This link joins the shoulder and elbow of a robot arm that mixes drinks. Datum: shoulder axis y at mid-width, x toward the elbow, z up.
- Shoulder end: turns in a 122 mm fork. Left, a reducer seats at y = 22 (flange 138, body 112, twelve M6 on 125). Right, a 150 × 16 bearing lies flush at y = −59, and a motor seats at y = −11 (pilot 70, four M5 on 90).
- Elbow axis: parallel, at x = 455. A forearm 118 wide, its top 88 above that axis, swings from 120° up to 156° down.
- Elbow reducer: on y = 71 (body 84, ten M5 on 96). Opposite, a journal on y = −71 (spigot 66, four M4 on 79).
- Elbow motor: 60 square, 112 long, crosswise, 180 from the elbow axis.
- A 24 mm harness passes inside.
- Peak torque: 433 N m at the shoulder, 178 at the elbow.
- Splashes; gasketed covers close the sides.
- 60 a year.

The link must be stiff, hollow for the harness, and a fork at its far end. No cutter reaches into such a neck, and 60 a year don't pay for a die, so it is sand cast in A356 round one core, then milled from both sides.

The hub is 118 mm wide and runs 2 mm clear of each cheek. Behind it the neck narrows, with 7 mm walls. Taken as an ellipse of 103 × 96 mm, it sees about 10 MPa at 433 N m, so casting sets the wall, not strength.

The fork's cheeks are 10 mm thick at the elbow seats. Its root stands 140 mm before the elbow axis, and from 62 mm up it leans back by 30°, to clear the forearm when that is folded upward. The elbow motor lies crosswise in a 65 mm square window through the root. Flat faces at y = ±102 take the gaskets of the side covers, which also give access to belt and harness.

The part in build123d (millimetres):

```python
"""Upper arm."""

import math
from collections import namedtuple
from functools import cache
from build123d import *

PITCH = {3: 0.5, 4: 0.7, 5: 0.8, 6: 1, 8: 1.25, 10: 1.5, 12: 1, 16: 1.5}  # fine from M12 on, for sockets
TAP_DRILL = {3: 2.5, 4: 3.3, 5: 4.2, 6: 5, 8: 6.8, 10: 8.5, 12: 11, 16: 14.5}
LEAD_IN = 0.5
DRAFT, STOCK, PRINT = 1.3, 2, 25  # castings: draft, stock on machined faces, length of a core print
SPOT_FACE, SUNK = 18, 1  # seat of a mastering gauge cartridge
ZERO_MARK = (2, 1)  # diameter and depth of a drilled spot
FORK_BLEND = 8
Seat = namedtuple("Seat", "place steps above", defaults=(STOCK + 1,))  # steps (diameter, depth[, FIT]) under the place
FIT = True
ELBOW = (455, 0)  # axis 3 on the upper arm
WRIST = (420, 35)  # the wrist centre on the elbow housing
Reducer = namedtuple("Reducer", "kind ratio rated grams od ft pcd n m body depth outz outd opcd on om shaft bore stub")  # grams: housing, output, input
REDUCERS = {1: Reducer("high-torque hollow unit 32", 80, 153, (3130, 960, 270), 147, 11, 132, 12, 5, 115, 32.5, 25, 97, 72, 12, 5, 44, 36, 7),
            2: Reducer("high-torque unit 32", 100, 178, (1940, 975, 285), 138, 12, 125, 12, 6, 112, 20, 37, 90, 62, 8, 8, 36, 16, 0),
            3: Reducer("high-torque unit 25", 80, 82, (730, 725, 45), 107, 9, 96, 10, 5, 84, 8, 34, 72, 48, 8, 6, 12, 0, 22),
            4: Reducer("high-torque hollow unit 17", 80, 29, (700, 180, 120), 84, 7, 74, 8, 4, 64, 28.5, 20, 54, 43, 8, 4, 32, 25, 0),
            5: Reducer("flat unit 17", 80, 22, (205, 240, 15), 70, 5, 62, 8, 3, 53, 2, 28, 44, 30, 6, 4, 8, 0, 11),
            6: Reducer("flat unit 14", 50, 7, (405, 100, 15), 76, 5, 64, 20, 3, 58, 26, 12, 53, 47, 12, 3, 8, 0, 21)}
Motor = namedtuple("Motor", "kind grams side corner length flange pcd m pilot shaft reach bore plug turn")  # turn: from the power socket to the resolver's
MOTORS = {"Large": Motor("750 W, 2.4 N m, 4.8 A", 2900, 80, 104, 116, 8, 90, 5, 70, 16, 30, 0, "Large power plug", 90),
          "Medium": Motor("400 W, 1.27 N m, 2.8 A", 1600, 60, 80, 112, 6, 70, 4, 50, 12, 38, 0, "Large power plug", 90),
          "Hollow": Motor("200 W, 0.64 N m, 1.6 A, hollow shaft", 850, 58, 63, 76, 5, 55, 3, 40, 25, 20, 20, "Small power plug", -90),
          "Small": Motor("100 W, 0.32 N m, 1 A", 550, 40, 53, 90, 4, 46, 3, 30, 8, 18, 0, "Small power plug", 90)}
BEARINGS = {"Shoulder": (120, 150, 16, 510), "Elbow": (60, 78, 10, 105), "Wrist": (40, 52, 7, 33), "Pinion": (8, 16, 5, 4)}  # bore, outside, width, grams
DECK_SEAT = 204
BELT_1 = 75
MOTOR_1_FACE = 138
CHEEK, HUB = 61, 59  # half widths of the shoulder and elbow forks, and of what turns in them
MOTOR_2_FACE = -11
ARM_TIE = (372, 7)
ARM_ROWS = ((0, -78, 78, -87, 87, 1), (12, -78, 78, -86, 86, 1), (50, -74, 74, -74, 80, 0.9), (95, -63, 63, -52, 74, 0.75), (145, -57, 57, -31, 71, 0.7),
            (180, -57, 57, -26, 70, 0.7), (200, -67, 67, -27, 70, 0.75), (232, -103, 103, -31, 70, 0.85), (262, -123, 123, -36, 70, 0.92),
            (320, -126, 126, -46, 70, 0.97), (390, -127, 127, -58, 69, 0.97), (440, -127, 127, -66, 67, 0.97), (455, -127, 127, -67, 67, 0.97))
ARM_WALL, FORK_ROOT, ARM_SPLIT, BAY_FLOOR = 7, 315, 102, 71
RELIEF_Z, RELIEF_ANGLE = 62, 30  # from this height the fork's root leans back, to clear the forearm at the end of axis 3
GAUGE_Y, RIM_GAUGE = 76, 30  # the cartridges on the left cheek; the outer one stands so many degrees round its end
TAIL = ((185, -46), (200, -46), (256, -102))  # joint line of the long cover's tail
ARM_COVER_SCREWS = ((243, 17), (325, 60.5), (325, -34), (388, 60), (388, -46.5), (452, 59), (452, -59), (514, 0))
TAIL_SCREWS, TAIL_MIDDLE, TAIL_BOSS = ((192, 48), (192, -4)), (232, 19), -72
BELT_3, BELT_3_ANGLE, PLATE_3, JOURNAL_3_SEAT, JOURNAL_3_PCD = 180, 172.5, 6, 66, 79
PLATE_3_SCREWS = ((322, 42), (322, -6), (348, 42), (348, -6))
REDUCER_4_SEAT = 188
WRIST_FLOOR = 53
WRIST_BELTS = {1: 96, -1: 138}
TILT_FACE = 57
X, Y, Z = Vector(1, 0, 0), Vector(0, 1, 0), Vector(0, 0, 1)
CUT, KEEP = Mode.SUBTRACT, Mode.INTERSECT


def polar(r, angle, about=(0, 0)):
    return about[0] + r * math.cos(math.radians(angle)), about[1] + r * math.sin(math.radians(angle))


def facing(origin, way):
    """A place whose z looks along way."""
    way = Vector(way).normalized()
    across = Y if abs(way.X) > 0.9 else X
    return Location(Plane(origin, across - way * across.dot(way), way))


def side(y, point=(0, 0), way=None):
    """A place on a link's side at y, over the point (x, z) of its side view, looking outward."""
    return facing((point[0], y, point[1]), Y * (way or math.copysign(1, y)))


def circle(place, pcd, count, start=0):
    return [place * Pos(*polar(pcd / 2, start + 360 * k / count)) for k in range(count)]


def rod(d, low, high, place=Location()):
    return Solid.make_cylinder(d / 2, abs(high - low), Plane(place).offset(min(low, high)))


def cross_rod(d, y0, y1, point=(0, 0)):
    return rod(d, y0, y1, side(0, point, 1))


def block(x0, x1, y0, y1, z0, z1):
    return Solid.make_box(abs(x1 - x0), abs(y1 - y0), abs(z1 - z0), Plane((min(x0, x1), min(y0, y1), min(z0, z1))))


def outline(*corners):
    """A face through corners (u, v) or (u, v, radius)."""
    with BuildSketch() as sketch:
        points = [c[:2] for c in corners]
        area = sum(a[0] * b[1] - a[1] * b[0] for a, b in zip(points, points[1:] + points[:1]))
        Polygon(*(points if area > 0 else points[::-1]), align=None)
        for u, v, radius in (c for c in corners if len(c) > 2):
            fillet(sketch.vertices().sort_by_distance((u, v, 0))[0], radius)
    return sketch.face()


def window(u0, u1, v0, v1, radius):
    return outline((u0, v0, radius), (u1, v0, radius), (u1, v1, radius), (u0, v1, radius))


def lobes(a, ra, b, rb):
    """Two circles and the tangents between them."""
    heading = math.degrees(math.atan2(b[1] - a[1], b[0] - a[0]))
    spread = math.degrees(math.acos((ra - rb) / math.dist(a, b)))
    a0, a1, b0, b1 = (polar(r, heading + s * spread, c) for c, r in ((a, ra), (b, rb)) for s in (1, -1))
    return Face(Wire([Edge.make_three_point_arc(a0, polar(-ra, heading, a), a1), Edge.make_line(a1, b1),
                      Edge.make_three_point_arc(b1, polar(rb, heading, b), b0), Edge.make_line(b0, a0)]))


def across(face, y0, y1):
    """A side view (x, z) drawn out from y0 to y1."""
    return Solid.extrude(Plane.XZ.offset(-max(y0, y1)) * face, -Y * abs(y1 - y0))


def upright(face, z0, z1):
    return Solid.extrude(Plane.XY.offset(z0) * face, Z * (z1 - z0))


def spun(points):
    return Solid.revolve(Plane.XZ * outline(*points), 360, Axis.Z)


def drill(places, d, depth, above=0):
    add([rod(d, -depth, above, place) for place in places], mode=CUT)


def tap(places, m, depth, blind=True, above=0):
    """Tapped holes; under a blind one the tap drill goes three pitches further."""
    core, floor = TAP_DRILL[m] / 2, depth + 3 * PITCH[m]
    hole = spun([(0, above), (m / 2, above), (m / 2, -depth), *([(core, -depth), (core, -floor), (0, -floor)] if blind else [(0, -depth)])])
    add([place * hole for place in places], mode=CUT)


def bore(seat):
    """A stepped seat, with a lead-in at each step that fits."""
    line, top = [(0, seat.above)], seat.above
    for k, (d, depth, *fits) in enumerate(seat.steps):
        mouth = top if k else 0
        line += [(d / 2 + LEAD_IN, top)] * (mouth != top) + [(d / 2 + LEAD_IN, mouth), (d / 2, mouth - LEAD_IN)] if fits else [(d / 2, top)]
        top = -depth
        line.append((d / 2, top))
    add(seat.place * spun(line + [(0, top)]), mode=CUT)


def quarters(x, y0, y1, z0, z1, full):
    """The four arcs of a link's section at x. full: 0 an ellipse, 1 nearly square. They lean in from the parting at y = 0."""
    round_, square = [(1, 0), (1, 0.331), (0.866, 0.631)], [(1, 0), (1, 0.75), (1, 1)]
    half = [(a + (c - a) * full, b + (d - b) * full) for (a, b), (c, d) in zip(round_, square)]
    poles, mid, high = half + [p[::-1] for p in half[::-1]], (z0 + z1) / 2, (z1 - z0) / 2
    lean = math.tan(math.radians(DRAFT)) * min(1, 3 * full)
    return [Edge.make_bezier(*[(x, y * u, mid + way * v * (high - lean * abs(y) * u)) for u, v in poles[::turn]])
            for y, way, turn in ((y1, 1, 1), (y0, 1, -1), (y0, -1, 1), (y1, -1, -1))]


def even(rows, count=26):
    """Rows at even steps, on curves that pass through the given ones without overshoot."""
    steps = [math.hypot(b[0] - a[0], max(abs(v - u) for u, v in zip(a[1:5], b[1:5]))) for a, b in zip(rows, rows[1:])]
    rates = [[(v - u) / h for u, v in zip(a, b)] for a, b, h in zip(rows, rows[1:], steps)]
    slopes = [rates[0], *([2 * p * q / (p + q) if p * q > 0 else 0 for p, q in zip(a, b)] for a, b in zip(rates, rates[1:])), rates[-1]]
    out = []
    for i in range(count):
        s, k = i * sum(steps) / (count - 1), 0
        while k < len(steps) - 1 and s > steps[k]:
            s, k = s - steps[k], k + 1
        t, h = s / steps[k], steps[k]
        out.append([(1 + 2 * t) * (1 - t) ** 2 * a + t * (1 - t) ** 2 * h * p + t * t * (3 - 2 * t) * b + t * t * (t - 1) * h * q
                    for a, b, p, q in zip(rows[k], rows[k + 1], slopes[k], slopes[k + 1])])
    return out


def inset(rows, wall):
    """The rows of the room behind a wall."""
    out = []
    for k, row in enumerate(rows):
        a, b = rows[max(k - 1, 0)], rows[min(k + 1, len(rows) - 1)]
        inner = [row[i] + wall * math.hypot(1, (b[i] - a[i]) / (b[0] - a[0])) * (1 if i % 2 else -1) for i in range(1, 5)]
        if inner[3] - inner[2] > 4 * wall:
            out.append((row[0], *inner, row[5]))
    return out


@cache
def skin(rows, wall=0, barrels=(), standing=False):
    """A link's smooth body through rows (x, y0, y1, z0, z1, full), or with wall the room in it.
    barrels: the ends (0, -1) that half a turn about y closes. standing: the rows run up z."""
    rows = even(inset(rows, wall) if wall else rows)
    solid = Solid.make_loft([(Plane((0, 0, 0), Z, X) if standing else Plane.XY) * Wire(quarters(*row)) for row in rows])
    for end in barrels:
        x, y0, y1, z0, z1, _ = rows[end]
        mid = (z0 + z1) / 2
        half = Face(Wire(quarters(*rows[end])[:2] + [Edge.make_line((x, y0, mid), (x, y1, mid))]))
        solid = solid.fuse(Solid.revolve(half, 180, Axis((x, 0, mid), Y if end else -Y)), tol=1e-4).solid()
    return solid


def drafted(face, y0, y1, draft=DRAFT):
    """A side view drawn out from y0, narrowing toward y1."""
    narrow = face.outer_wire().offset_2d(-abs(y1 - y0) * math.tan(math.radians(draft)), Kind.INTERSECTION)
    return Solid.make_loft([Plane.XZ.offset(-y0) * face.outer_wire(), Plane.XZ.offset(-y1) * narrow], ruled=True)


def fork_gap(face, half, blend=0):
    """A side view drawn out both ways from the parting, with its outer edges rounded."""
    halves = [drafted(face, 0, y) for y in (half, -half)]
    if blend:
        halves = [one.fillet(blend, [edge for edge in one.edges() if abs(edge.center().Y) > half - 1]) for one in halves]
    return halves[0].fuse(halves[1])


def cored(seat, steps=None):
    """The core of a seat: smaller by the stock, with a tapered print."""
    steps = steps or seat.steps
    radius = steps[0][0] / 2 - STOCK
    line, top = [(0, seat.above + PRINT), (radius - 2, seat.above + PRINT)], 0
    for d, depth, *_ in steps:
        line += [(d / 2 - STOCK, top), (d / 2 - STOCK, STOCK - depth)]
        top = STOCK - depth
    return seat.place * spun(line + [(0, top)])


def cored_bay(face, floor, split):
    """The core of a belt bay, with its print."""
    out = math.copysign(1, floor)
    small = Face(face.outer_wire().offset_2d(-STOCK))
    return drafted(small, floor + out * STOCK, split + out * PRINT)


def met(shape, start, way, sunk=0):
    """Where a line from start first meets a shape: a place that looks back along it."""
    hits = [point for point, _ in shape.find_intersection_points(Axis(start, way))]
    return facing(min(hits, key=lambda point: (point - Vector(start)).length), -Vector(way)) * Pos(0, 0, -sunk)


def cartridge_seats(places, depth):
    drill(places, SPOT_FACE, 0, 7)
    tap(places, 8, depth, blind=False)


def spots(places, d, depth):
    add([place * spun([(0, 1), (d / 2, 1), (d / 2, -depth), (0, -depth - 0.3 * d)]) for place in places], mode=CUT)


def zero_marks(places):
    """Spots that face each other across each joint with the axes at 0, -90, 90, 0, 0, 0. They tell the motor's turn, and its resolver the rest."""
    spots(places, *ZERO_MARK)


R1, R2, R3, R4, R5, R6 = REDUCERS.values()
LARGE, MEDIUM, HOLLOW, SMALL = MOTORS.values()
MOTOR_3 = polar(BELT_3, BELT_3_ANGLE, ELBOW)
REDUCER_AT = {1: Pos(0, 0, DECK_SEAT), 2: side(HUB - R2.outz), 3: side(BAY_FLOOR + R3.ft, ELBOW, -1), 4: facing((REDUCER_4_SEAT, 0, WRIST[1]), X),
              5: side(-WRIST_FLOOR - R5.ft, way=1), 6: facing((TILT_FACE, 0, 0), X)}
MOTOR_AT = {1: Pos(-BELT_1, 0, MOTOR_1_FACE) * Rot(Z=180), 2: side(MOTOR_2_FACE, way=1) * Rot(Z=180), 3: side(BAY_FLOOR, MOTOR_3) * Rot(Z=180),
            4: REDUCER_AT[4] * Pos(0, 0, -R4.depth) * Rot(Z=-90), 5: side(-WRIST_FLOOR, (-WRIST_BELTS[-1], 0)) * Rot(Z=90),
            6: side(WRIST_FLOOR, (-WRIST_BELTS[1], 0)) * Rot(Z=90)}


def flange_bolts(axis, z=0):
    unit = REDUCERS[axis]
    return circle(REDUCER_AT[axis] * Pos(0, 0, z), unit.pcd, unit.n)


def motor_bolts(axis, motor):
    return flipped(circle(MOTOR_AT[axis], motor.pcd, 4, 45))


def flipped(places):
    return [place * Rot(X=180) for place in places]


def sides(y, points):
    return [side(y, point) for point in points]


JOURNAL_3_BOLTS = circle(side(-BAY_FLOOR, ELBOW), JOURNAL_3_PCD, 4, 45)
ARM_TIE_AT = side(-BAY_FLOOR, ARM_TIE)
ARM_GAP = ((FORK_ROOT - (90 - RELIEF_Z) * math.tan(math.radians(RELIEF_ANGLE)), 90), (FORK_ROOT, RELIEF_Z, FORK_BLEND),
           (FORK_ROOT, -14, 8), (235, -85), (540, -85), (540, 90))
ARM_SEATS = {"reducer": Seat(side(HUB), ((R2.od + 2, R2.outz), (R2.body, R2.outz + R2.depth + 1, FIT))),
             "motor": Seat(side(-HUB), ((*BEARINGS["Shoulder"][1:3], FIT), (142, HUB + MOTOR_2_FACE), (LARGE.pilot, 66, FIT))),
             "left": Seat(side(BAY_FLOOR, ELBOW), ((R3.body, 14, FIT),)), "right": Seat(side(-BAY_FLOOR, ELBOW), ((JOURNAL_3_SEAT, 14, FIT),))}
HUB_FLAT, GATE_FLAT = 135, -86  # the hub's faces run out in the neck; the flat where the runner is milled off


def arm_skin(wall=0):
    return skin(ARM_ROWS, wall, (0, -1))


def arm_bay():
    return lobes((288, 17), 38, ELBOW, R3.od / 2 + 0.5)


def tail_zone(lift, slant):
    """What the long cover takes of the upper arm's right side."""
    (x0, y0), (x1, _), (x2, y2) = TAIL
    x1, x2 = x1 + lift - slant, x2 + lift - slant
    return upright(outline((x0 + lift, y0 - lift), (x1, y0 - lift), (x2, y2 - lift), (540, y2 - lift), (540, -150), (x0 - 3 * max(lift - 1, 0) + lift, -150)), -100, 100)


@cache
def arm_marks():
    """The gauge cartridges of axes 2 and 3."""
    way = Z.rotate(Axis.Y, -RIM_GAUGE)
    rim = met(arm_skin(), Vector(ELBOW[0], GAUGE_Y, ELBOW[1]) - way * 200, way, SUNK)
    return [met(arm_skin(), (62, 38, 200), -Z, SUNK), met(arm_skin(), (408, GAUGE_Y, -200), Z, SUNK), rim]


def arm_zeros():
    return [side(HUB, (92, 0)), met(arm_skin(), (ELBOW[0] - 0.01, CHEEK + 4, -200), Z)]


@cache
def arm_blank():
    with BuildPart() as blank:
        add(arm_skin())
        add([block(-100, HUB_FLAT, s * (HUB + STOCK), s * 100, -100, 100) for s in (1, -1)], mode=CUT)
        add([block(200, 540, ARM_SPLIT + STOCK, 150, -100, 100), tail_zone(STOCK, 0)], mode=CUT)
    return blank.part


@cache
def arm_core():
    neck, fork, gap = HUB - ARM_WALL, ARM_SPLIT - ARM_WALL, outline(*ARM_GAP)
    x, z, half = *MOTOR_3, MEDIUM.side / 2 + 2.5
    motor_way = window(x - half, x + half, z - half, z + half, 8)
    with BuildPart() as core:
        add(skin(ARM_ROWS, ARM_WALL))
        add(upright(outline((40, -neck), (165, -neck), (165, -fork), (305, -fork), (305, fork), (165, fork), (165, neck), (40, neck)), -100, 100), mode=KEEP)
        add([cross_rod(164, MOTOR_2_FACE - STOCK, 80), cross_rod(170, -40, -80)], mode=CUT)
        add(across(Face(gap.outer_wire().offset_2d(ARM_WALL)), -BAY_FLOOR + 3, BAY_FLOOR - 3), mode=CUT)
        add([block(165, TAIL[1][0], -32, -100, -100, 100), cross_rod(14, 86, 110, ARM_COVER_SCREWS[0])], mode=CUT)
        add(block(TAIL_MIDDLE[0] - 8, TAIL_MIDDLE[0] + 8, TAIL_BOSS + 10, -110, -100, 100), mode=CUT)  # bridge for the long cover's middle screw
        add(fork_gap(gap, CHEEK, FORK_BLEND))
        add([cored_bay(arm_bay(), s * BAY_FLOOR, s * ARM_SPLIT) for s in (1, -1)])
        add([across(motor_way, -HUB, BAY_FLOOR + PLATE_3 + 3), drafted(motor_way, -HUB, -ARM_SPLIT - PRINT / 2)])
        add([cored(ARM_SEATS[name]) for name in ("reducer", "left", "right")])
        add(cored(ARM_SEATS["motor"]))
    return core.part


@cache
def make_upper_arm():
    with BuildPart() as arm:
        add(arm_blank())
        add(arm_core(), mode=CUT)
        add([block(-100, HUB_FLAT, s * HUB, s * 100, -100, 100) for s in (1, -1)], mode=CUT)
        add([block(200, 540, ARM_SPLIT, 150, -100, 100), tail_zone(0, 0), block(-100, GATE_FLAT, -70, 70, -30, 30)], mode=CUT)
        add([across(arm_bay(), s * BAY_FLOOR, s * 110) for s in (1, -1)], mode=CUT)
        for seat in ARM_SEATS.values():
            bore(seat)
        tap(flange_bolts(2), R2.m, 15)
        tap(motor_bolts(2, LARGE), LARGE.m, 13, blind=False)
        tap(flipped(flange_bolts(3, R3.ft)), R3.m, 11, blind=False)
        tap([*JOURNAL_3_BOLTS, *sides(BAY_FLOOR, PLATE_3_SCREWS), ARM_TIE_AT], 4, 11, blind=False)
        tap(sides(ARM_SPLIT, ARM_COVER_SCREWS) + sides(-ARM_SPLIT, ARM_COVER_SCREWS[1:]), 4, 10)
        tap(sides(TAIL[0][1], TAIL_SCREWS), 4, 14, blind=False)
        drill([side(TAIL_BOSS, TAIL_MIDDLE)], 11, 0, 20)
        tap([side(TAIL_BOSS, TAIL_MIDDLE)], 4, 11, blind=False)
        cartridge_seats(arm_marks(), 17)
        zero_marks(arm_zeros())
    return arm.part


result = make_upper_arm()
```
